- A slide between an aluminium carriage and one rail of a linear axis. Two per axis, 3,000 a year.
- Datum: carriage middle x 0, axis centre y 0, base underside z 0.
- Rail: anodised aluminium bead, 8 mm diameter, centred at y 15.5, z 19.
- Carriage seat: flat at z 24.6, side wall at y 20.8, length 57 mm between end pieces. Two holes 2.5 mm in diameter and 4.5 mm deep go up from the seat at x ±12, y 18.4.
- A 28 mm nut lies in a 28.4 mm bore round y 0, z 28.8; stay out of that bore.
- Carries 186 N downward, plus side load toward the axis centre, at 150 mm/s.
- Greased every three months, 10 to 40 °C. Must be replaceable.

Between seat and rail crown there is 1.6 mm, too little for rolling parts but enough for a moulded slide. I use acetal with PTFE, which runs on anodised aluminium with little grease.

The underside has the rail's own 4 mm radius and reaches down the outer flank to z 20, so the same piece takes weight and side load. Contact is about 6.4 mm wide and 52 mm long: 186 N / 335 mm² = 0.56 MPa, and 0.08 MPa m/s at full speed. Three V notches, 0.35 mm deep, serve as lead-ins at the ends and as a grease pocket in the middle.

The length of 56.4 mm leaves 0.3 mm at each end piece. The inner edge is cut back to the nut's bore. Two square pegs, 2.74 mm across corners, crush into the round holes; they hold without screws and pull out for a change. All faces open along one direction, so the mould needs no slides.

The part in FreeCAD (millimetres):

```python
"""Guide liner."""

import math

import FreeCAD as App
import Part
from FreeCAD import Vector

AXIS_Z = 28.8
EDGE = 0.3  # chamfer on the pegs' tips
DRAFT = 0.5
RAIL_D, RAIL_Y, RAIL_Z = 8, 15.5, 19
NUT_D = 28
NUT_BORE = NUT_D + 0.4  # the nut finds the screw's line before it is clamped
SEAT_Y, SEAT_Z, LINER_Z, LINER_W, LINER_L = 20.8, 24.6, 20, 7.8, 56.4
NOTCH_W, NOTCH_DEPTH = 2, 0.35  # lead-ins and grease pockets
PEG_D = 2.5
PEG_L = 3
PEG_Y = 18.4
PEG_PITCH = 24
PEG_CRUSH = 0.24  # square pegs, whose corners crush in the round holes
SIDES = (-1, 1)


def rail_form(length, notches):
    """A rail's half, cut lengthwise, and the notches in the face that slides on it: one at each end, the others between."""
    end = length / 2 + NOTCH_W
    r = RAIL_D / 2
    points = [Vector(-end, 0, 0), Vector(-end, r, 0)]
    for i in range(notches):
        x = -length / 2 + i * length / (notches - 1)
        points += [
            Vector(x - NOTCH_W / 2, r, 0),
            Vector(x, r + NOTCH_DEPTH, 0),
            Vector(x + NOTCH_W / 2, r, 0),
        ]
    points += [Vector(end, r, 0), Vector(end, 0, 0)]
    return Part.Face(Part.makePolygon(points + points[:1]))


def liner_way():
    centre = Vector(0, RAIL_Y, RAIL_Z)
    return rail_form(LINER_L, 3).translated(centre).revolve(centre, Vector(1, 0, 0), 360)


def liner_outline(z, inset):
    x = LINER_L / 2 - inset
    y0, y1 = SEAT_Y - LINER_W + inset, SEAT_Y - inset
    return Part.makePolygon([
        Vector(-x, y0, z), Vector(x, y0, z), Vector(x, y1, z), Vector(-x, y1, z), Vector(-x, y0, z),
    ])


def edges_at(shape, z):
    return [e for e in shape.Edges if abs(e.CenterOfMass.z - z) < 1e-4]


inset = (SEAT_Z - LINER_Z) * math.tan(math.radians(DRAFT))
liner = Part.makeLoft([liner_outline(LINER_Z, 0), liner_outline(SEAT_Z, inset)], True, True)
back_edge = max(edges_at(liner, SEAT_Z), key=lambda e: e.CenterOfMass.y)
liner = liner.makeChamfer(0.8, [back_edge])
liner = liner.cut(liner_way())
liner = liner.cut(Part.makeCylinder(NUT_BORE / 2, 2 * LINER_L, Vector(-LINER_L, 0, AXIS_Z), Vector(1, 0, 0)))

peg_w = (PEG_D + PEG_CRUSH) / math.sqrt(2)
pegs = [
    Part.makeBox(peg_w, peg_w, PEG_L, Vector(side * PEG_PITCH / 2 - peg_w / 2, PEG_Y - peg_w / 2, SEAT_Z))
    for side in SIDES
]
liner = liner.multiFuse(pegs).removeSplitter()
liner = liner.makeChamfer(EDGE, edges_at(liner, SEAT_Z + PEG_L))

result = liner
Part.show(result)
```
